Each of a camera head's two worm drives needs a plate that carries its motor and keeps a worm bearing in place. That makes 200 a year.

The plate lies on the end of a worm carrier, 34 mm wide and 49 mm high. From the carrier's foot, on its centre line, the worm's axis is at 33 mm. Its bearing, 22 mm outside, ends flush with the carrier and pushes outward with up to 444 N; the worm's 8 mm shaft comes through. The carrier has M4 threads at (±10, 6) and (±12, 18.5) mm. The motor is a NEMA 23: 56.4 mm square, pilot 38.1 mm, holes 47.14 mm apart, screwed on from its own side. A belt joins motor and worm at 49.9 mm centres and has to be tightened at assembly. The space is closed and greasy.

All the features lie in one plane, so this is a flat 4 mm plate of 6061, laser-cut and then tapped M4 for the motor.

An 18 mm hole lets the worm's shaft through. Its rim overlaps the 22 mm bearing by 2 mm all round and takes the thrust. That thrust acts 14.5 mm above the upper screws and bends the plate by 444 × 14.5 = 6.4 N m. Beside those screw holes 28 mm of width is left, so the stress is 86 MPa. At 2 mm thickness it would be about 345 MPa, beyond yield.

The plate is 38 mm wide over the carrier and widens to 58.4 mm for the motor, which sits in a 38.4 mm hole at a height of 82.9 mm.

The four carrier holes are 5 mm for M4 screws. The plate can therefore shift by 0.5 mm each way, which tightens the belt without slots or an idler.

CAD program (build123d, mm):

```python
"""Stepper plate."""

from build123d import *

WORM_H = 33  # above the face that carries the worm's carrier
CARRIER = (34, 86, 49)
STEPPER_PLATE_T, STEPPER_PLATE_SCREWS = 4, [(-10, 6), (10, 6), (-12, 18.5), (12, 18.5)]
STEPPER_W = 56.4
STEPPER_HOLES = 47.14
STEPPER_PILOT = 38.1
BELT_CENTRES = 49.9


def corners(x, y, centre=(0, 0)):
    return [(centre[0] + i * x, centre[1] + j * y) for i in (-1, 1) for j in (-1, 1)]


def outline(points):
    """A polygon that faces +z, whichever way round its points run."""
    area = sum(a[0] * b[1] - b[0] * a[1] for a, b in zip(points, points[1:] + points[:1]))
    return Face(Wire.make_polygon(points if area > 0 else points[::-1]))


STEPPER_H = WORM_H + BELT_CENTRES
STEPPER_SCREWS = corners(STEPPER_HOLES / 2, STEPPER_HOLES / 2, (0, STEPPER_H))

w, low = STEPPER_W / 2 + 1, STEPPER_H - STEPPER_W / 2 - 1
with BuildPart() as plate:
    with BuildSketch() as flat:
        half = [(CARRIER[0] / 2 + 2, 0.5), (CARRIER[0] / 2 + 2, low - 10), (w, low), (w, low + 2 * w)]
        add(outline(half + [(-x, y) for x, y in half[::-1]]))
        fillet(flat.vertices(), 2)
        with Locations((0, STEPPER_H)):
            Circle(STEPPER_PILOT / 2 + 0.15, mode=Mode.SUBTRACT)
        with Locations((0, WORM_H)):  # its rim keeps the bearing in
            Circle(18 / 2, mode=Mode.SUBTRACT)
        with Locations(*STEPPER_PLATE_SCREWS):  # wide, to tighten the belt
            Circle(5 / 2, mode=Mode.SUBTRACT)
        with Locations(*STEPPER_SCREWS):
            Circle(4 / 2, mode=Mode.SUBTRACT)
    extrude(amount=STEPPER_PLATE_T)

result = plate.part
```
